A reducing valve's knob makes ten turns, and the user must still read one clear pressure through a window in it. Design the ring that carries the scale inside the knob. Heights start at the land on which it stands.

It turns on a boss of 25 mm diameter, 3.4 mm high, whose axis is 1.2 mm off the knob's. The knob has 56 inner teeth of module 0.6, 3 mm high. Above them its bore is at least 32.1 mm and its ceiling lies at 17.7 mm. The knob's central hub is 16 mm across, flaring to 17.4 mm at the ceiling. The window opens above 13.4 mm, in the knob's top edge.

One turn changes the pressure by 0.477 bar, from 1.37 bar upwards. The ring must never keep the knob from seating. It carries no load but its own friction. 100,000 a year.

With the axes 1.2 mm apart and module 0.6, the ring needs 56 − 2 × 1.2 / 0.6 = 52 teeth. It then gains 4/52 of a turn on the knob at each turn, or 27.7°. Ten turns make 277°, so each mark comes to the window only once. Whole bars lie 58° apart.

The marks are cut into a sloping band round the top, which faces a user who looks into the window at a slant. Each whole bar has as many strokes as bars, and each half bar has one broad tick, so the scale reads without print.

The ring is 17.2 mm high and its teeth 2.5 mm, which leaves 0.5 mm over both and lets the knob seat freely. The bore has 0.2 mm a side on the boss and narrows above it to 20.5 mm, still clear of the hub.

Acetal is injection moulded and runs dry on the boss.

The model, in FreeCAD:

```python
"""Scale ring."""

import FreeCAD as App
import Part
from FreeCAD import Vector
from math import cos, pi, radians, sin, tan

M10 = (10, 1.5)  # spindle, left-handed
BOSS_R = 12.5
KNOB_BASE = 89.6
KNOB_ROOF = 107.3
MODULE, KNOB_TEETH, SCALE_TEETH, GEAR_H = 0.6, 56, 52, 3  # the scale gains 4 teeth on the knob at each turn
SCALE_PLAY = 0.5  # over the scale ring and its teeth, so that the knob seats on its cone alone
OFFSET = MODULE * (KNOB_TEETH - SCALE_TEETH) / 2
BARS = 6
PRELOAD = 0.3
RATE = 35.7
LIFT = 3.6
BITE = 0.4
CLAMP_R = 21.3
PLATE_R = 16.5
BAR_PER_MM = 10 * RATE / (pi * ((PLATE_R + CLAMP_R) / 2) ** 2)
LOWEST = BAR_PER_MM * (PRELOAD + LIFT + BITE)
SCALE_PER_BAR = 360 * (KNOB_TEETH / SCALE_TEETH - 1) / (BAR_PER_MM * M10[1])

ORIGIN, Z_AXIS = Vector(0, 0, 0), Vector(0, 0, 1)


def polar(r, angle):
    return r * cos(radians(angle)), r * sin(radians(angle))


def turned(points):
    """An outline through (r, z) corners, revolved about z."""
    # the seam at -y runs clear of the ticks
    corners = [Vector(0, -r, z) for r, z in points]
    return Part.Face(Part.makePolygon(corners + corners[:1])).revolve(ORIGIN, Z_AXIS, 360)


def gear(count, outward, inward, widen, height):
    """A drafted wheel of stub teeth with 30 degree flanks; one points to -y."""
    r = MODULE * count / 2
    half = lambda h: ((pi * MODULE / 2 + widen) / 2 - h * tan(radians(30))) / r * 180 / pi
    wires = []
    for z, inset in ((0, 0), (height, 0.07)):
        points = [
            Vector(*polar(r + h - inset, 360 * k / count - 90 + side * half(h)), z)
            for k in range(count)
            for h, side in ((-inward, -1), (outward, -1), (outward, 1), (-inward, 1))
        ]
        wires.append(Part.makePolygon(points + points[:1]))
    return Part.makeLoft(wires, True, True)


KNOB_BORE = MODULE * KNOB_TEETH / 2 - 0.5
SCALE_H, SCALE_R, DIAL = KNOB_ROOF - KNOB_BASE - SCALE_PLAY, KNOB_BORE - OFFSET - 0.35, (2.6, 4)

(run, rise), teeth = DIAL, GEAR_H - SCALE_PLAY
part = (
    gear(SCALE_TEETH, 0.5, 0.65, -0.08, teeth)
    .fuse(turned([(0, teeth), (SCALE_R, teeth), (SCALE_R - 0.12, SCALE_H - rise), (SCALE_R - run, SCALE_H), (0, SCALE_H)]))
    .cut(turned([(0, 0), (BOSS_R + 0.2, 0), (BOSS_R + 0.08, SCALE_H - rise - 0.6), (10.3, SCALE_H - 1), (10.25, SCALE_H), (0, SCALE_H)]))
)


def tick(length, width, y, angle):
    """A bar across the dial, y off its radial centre line, turned to the angle."""
    corner = Vector(SCALE_R - length / 2, y - width / 2, SCALE_H - rise + 0.3)
    return Part.makeBox(length, width, rise, corner).rotated(ORIGIN, Z_AXIS, angle)


ticks = [tick(run + 0.6, 1.6, 0, (bar + 0.5 - LOWEST) * SCALE_PER_BAR - 90) for bar in range(1, BARS)]
for bar in range(1, BARS + 1):
    for k in range(bar):
        ticks.append(tick(2 * run, 0.5, k - (bar - 1) / 2, (bar - LOWEST) * SCALE_PER_BAR - 90))
ticks = Part.makeCompound(ticks).cut(
    turned([(0, 0), (SCALE_R - 0.5, 0), (SCALE_R - 0.5, SCALE_H - rise), (SCALE_R - run - 0.4, SCALE_H), (0, SCALE_H)])
)

result = part.cut(ticks)
Part.show(result)
```
